- Pivot on which one folding propeller blade turns, while a screw clamps the joint tight.
- From the hub's face upward, the stack is: washer 0.5 mm, blade eye 8 mm with a 6.15 mm hole, washer 0.5 mm, wave spring 2 mm at its working height.
- Hub below and plate above each have a 6 mm round seat, 1.5 mm deep, for the pivot's ends.
- An M4 screw runs through the middle and pulls hub and plate together. The blade must stay free to turn.
- The blade pulls sideways with 1.5 kN at full speed.
- Rain, dew and grass are to be expected on the ground.
- 1,800 a year.

The screw must clamp something other than the blade. The bush is that spacer, so its length follows from the stack: 0.5 + 8 + 0.5 + 2 mm, plus 1.5 mm in each seat, makes 14 mm. Hub and plate close on its ends, and the spring keeps its 2 mm.

I turn it from 303 stainless, which cuts well and stands damp. The outside is 5.94 mm, a slip fit in the seats and free in the eye. The 4.1 mm bore passes the M4 screw and leaves a 0.9 mm wall.

Under 1.5 kN the eye presses on it with 1500 / (5.94 x 8) = 32 MPa. Across the 11 mm between the seats the bush bends to about 165 MPa, even without help from the screw. That is why it is steel. Small chamfers on both outer edges lead it into its seats.

The part in CadQuery (millimetres):

```python
"""Blade bush."""

import cadquery as cq

LEAD_IN = 0.3
HUB_PAD_TOP = 55
WASHER_T = 0.5
EYE_T = 8
BLADE_Z = HUB_PAD_TOP + WASHER_T + EYE_T / 2
WAVE_H = 2
WAVE_Z = BLADE_Z + EYE_T / 2 + WASHER_T
BUSH_D, BUSH_BORE, BUSH_SEAT, BUSH_PLAY = 6, 4.1, 1.5, 0.06
BUSH_L = WAVE_Z + WAVE_H - HUB_PAD_TOP + 2 * BUSH_SEAT  # the screw draws hub and plate tight on the bush


def make_ring(outer, bore, height):
    return cq.Workplane("XY").circle(outer / 2).circle(bore / 2).extrude(height)


bush = (
    make_ring(BUSH_D - BUSH_PLAY, BUSH_BORE, BUSH_L)
    .faces("|Z")
    .edges(cq.selectors.RadiusNthSelector(-1))
    .chamfer(LEAD_IN)
)

result = bush
```
